The jaws of a wheel gripper ride on carriages that slide along hardened 16 mm rods. Each carriage runs on three rods and needs a bearing at both ends of each, in a 20 mm bore, 25 mm deep, that narrows to 18 mm behind. Bearing centres at the two ends are about 125 mm apart. The grip acts to one side of the rods. Each jaw has an air cylinder of 980 N, and racks couple the two jaws, so the paddle that lands first carries both cylinders: 980 N x 177 mm + 980 N x 225 mm tilt its carriage with up to 394 N m, and the three bearings at one end share 3.15 kN. Strokes are up to 90 mm at 100 mm/s, among water and tire dust. A gripper has twelve bearings, so 3,600 are needed a year.

Slow, short strokes in dirt suit a plain bearing better than rolling balls, which grit would jam. I turn it from phosphor bronze tube, which runs well on a hardened rod as long as it is greased. Nothing feeds grease to the bush, so the rods must be coated with water-resistant grease at assembly and again at each service; dry, the bronze would wear fast and its drag would weaken the grip.

It uses the full 25 mm of the seat. Even if one bush took the whole 3.15 kN, the pressure would be 3,150/(16 x 25) = 7.9 MPa.

The outside is 20.06 mm, a press fit that needs no screw or glue, and the bush stops on the step behind the seat. The bore is turned to 16.1 mm: pressing closes it somewhat, and running play must remain on three parallel rods.

Edges are chamfered 0.4 mm, so the bush enters its seat straight. A plain sleeve with no flange or groove keeps 3,600 a year quick to turn.

The part in build123d (millimetres):

```python
"""Guide bush."""

from math import radians, sin, tan
from typing import NamedTuple
from build123d import *

class Holes(NamedTuple):
    """Like holes in one face. kind: drill, tap, ream, spot (flat bottom) or sink (90 degrees)."""
    way: str
    level: float
    at: list
    d: float
    depth: float
    kind: str = "drill"
    through: bool = False


class Bore(NamedTuple):
    """Round milled seats. cored: the opening that is there before; lead: the chamfer at the mouth."""
    way: str
    level: float
    at: list
    d: float
    depth: float
    cored: float = 0
    lead: float = 0


class Facing(NamedTuple):
    """A milled face about a centre. size: a diameter, or length and width; inner: the opening in a round one."""
    way: str
    level: float
    at: tuple
    size: object
    inner: float = 0
    cutter: float = 63
    stock: float = 3


class Turned(NamedTuple):
    """A round piece along z: its outside and its bore as (radius, z), and the chamfer on its edges."""
    outside: list
    inside: list = None
    edge: float = 0.5


def oblong(u0, u1, v0, v1, radius=0):
    return [(u0, v0, radius), (u1, v0, radius), (u1, v1, radius), (u0, v1, radius)]


def steps(start, *lands):
    """(radius, z) along a stepped shaft or bore: from start, each land is (diameter, z where it ends)."""
    starts = [start] + [z for _, z in lands]
    return [p for z0, (d, z1) in zip(starts, lands) for p in ((d / 2, z0), (d / 2, z1))]


TIGHT = 0.02
WAYS = {"+X": (1, 0, 0), "-X": (-1, 0, 0), "+Y": (0, 1, 0), "-Y": (0, -1, 0), "+Z": (0, 0, 1), "-Z": (0, 0, -1)}
PITCH = {3: 0.5, 4: 0.7, 5: 0.8, 6: 1, 8: 1.25, 10: 1.5, 12: 1.75, 16: 2, 20: 2.5}
ROD_D = 16
BUSH = Turned(steps(0, (20 + 3 * TIGHT, 25)), steps(0, (ROD_D + 0.1, 25)), 0.4)


def point(way, level, at=(0, 0)):
    coordinates = list(at[:2])
    coordinates.insert("XYZ".index(way[1]), level)
    return Vector(*coordinates)


def spot(way, level, at=(0, 0)):
    """A frame on a face, its z out of that face."""
    return Location(Plane(point(way, level, at), WAYS["+Y" if way[1] == "X" else "+X"], WAYS[way]))


def seen_from(frame, place):
    return (frame.inverse() * Pos(place)).position


def contour(corners):
    """The closed wire through corners (x, y) or (x, y, radius)."""
    spots, turns, edges = [Vector(*c[:2]) for c in corners], [], []
    for k, here in enumerate(spots):
        radius = corners[k][2] if len(corners[k]) > 2 else 0
        back, on = (spots[k - 1] - here).normalized(), (spots[(k + 1) % len(spots)] - here).normalized()
        half = radians(back.get_angle(on)) / 2
        turns.append([here + back * (radius / tan(half)), here + (back + on).normalized() * (radius / sin(half) - radius), here + on * (radius / tan(half))] if radius else [here])
    for turn, following in zip(turns, turns[1:] + turns[:1]):
        if len(turn) == 3:
            edges.append(Edge.make_three_point_arc(*turn))
        if (following[0] - turn[-1]).length > 1e-6:
            edges.append(Edge.make_line(turn[-1], following[0]))
    return Wire(edges)


def anticlockwise(corners):
    area = sum(a[0] * b[1] - a[1] * b[0] for a, b in zip(corners, corners[1:] + corners[:1]))
    return corners if area > 0 else corners[::-1]


def sketch_of(corners):
    return Face(contour(anticlockwise(corners)))


def block(way, start, end, corners, draft=0, edge=0, heel=0):
    """An outline drawn out along a way, with draft; edge and heel round its far and its near rim."""
    frame = spot(way, start)
    flat = [(*tuple(seen_from(frame, point(way, start, c)))[:2], *c[2:]) for c in corners]
    with BuildPart() as part:
        extrude(sketch_of(flat), abs(end - start), taper=draft)
        for radius, which in ((edge, -1), (heel, 0)):
            if radius:
                fillet(part.faces().sort_by(Axis.Z)[which].edges(), radius)
    return frame * part.part


def round_body(way, centre, outline, closed=False):
    """An outline of (radius, level) turned about an axis."""
    corners = outline if closed else [(0, outline[0][1]), *outline, (0, outline[-1][1])]
    with BuildPart() as part:
        revolve(Plane.XZ * sketch_of(corners), Axis.Z)
    return spot("+" + way[1], 0, centre) * part.part


def about(centre, length, width, radius):
    return oblong(centre[0] - length / 2, centre[0] + length / 2, centre[1] - width / 2, centre[1] + width / 2, radius)


def lathe_outline(piece):
    """The half section of a round piece, anticlockwise, each outer corner chamfered."""
    inside = piece.inside or [(0, piece.outside[0][1])]
    if inside[-1][1] < piece.outside[-1][1]:
        inside = inside + [(0, inside[-1][1])] * bool(inside[-1][0]) + [(0, piece.outside[-1][1])]
    corners, outline = [Vector(*p) for p in piece.outside + inside[::-1]], []
    for before, here, after in zip(corners[-1:] + corners, corners, corners[1:] + corners[:1]):
        back, on = before - here, after - here
        if here.X and on.cross(back).Z > 0 and back.get_angle(on) < 100:
            size = min(piece.edge, 0.4 * back.length, 0.4 * on.length)
            outline += [here + back.normalized() * size, here + on.normalized() * size]
        else:
            outline.append(here)
    return [(p.X, p.Y) for p in outline]


def half_section(piece):
    return Plane.XZ * sketch_of(lathe_outline(piece))


def drilled(holes):
    """Diameter and depth of the drill that goes ahead of a tap or a reamer."""
    if holes.kind == "tap":
        return round(holes.d - PITCH[holes.d] + 0.01, 1), holes.depth + 3 * PITCH[holes.d]
    return round(holes.d) - 0.2, holes.depth + 0.6


def cutter(feature):
    """What one machined feature takes away, about its own frame."""
    if isinstance(feature, Facing):
        if isinstance(feature.size, tuple):
            return block("+Z", 0, feature.stock + 1, about((0, 0), *feature.size, feature.cutter / 2))
        return round_body("+Z", (0, 0), oblong(feature.inner / 2, feature.size / 2, 0, feature.stock + 1), closed=True)
    radius, depth = feature.d / 2, feature.depth
    outline = [(radius, -depth), (radius, 1)]
    if isinstance(feature, Bore):
        if feature.lead:
            outline = [(radius, -depth), (radius, -feature.lead), (radius + feature.lead, 0), (radius + feature.lead, 1)]
    elif feature.kind == "sink":
        outline = [(1, 1 - radius), (radius, 0), (radius, 1)]
    elif feature.through:
        outline = [(radius, -depth - 1), (radius, 1)]
    elif feature.kind in ("tap", "ream"):
        drill, deep = drilled(feature)
        outline = [(0.1, -deep - 0.3 * drill), (drill / 2, -deep), (drill / 2, -depth), *outline]
    elif feature.kind == "drill":
        outline = [(0.1, -depth - 0.3 * feature.d), *outline]
    return round_body("+Z", (0, 0), outline)


def spots(feature):
    return [spot(feature.way, feature.level, at) for at in ([feature.at] if isinstance(feature, Facing) else feature.at)]


def machine(*features):
    """Cuts faces, seats and holes in the part that is being built."""
    for large in (True, False):
        tools = [frame * tool for feature in features if isinstance(feature, Holes) != large for tool in [cutter(feature)] for frame in spots(feature)]
        if tools:
            add(tools, mode=Mode.SUBTRACT)


def turned(piece, *features):
    with BuildPart() as part:
        revolve(half_section(piece), Axis.Z)
        machine(*features)
    return part.part


result = turned(BUSH)
```
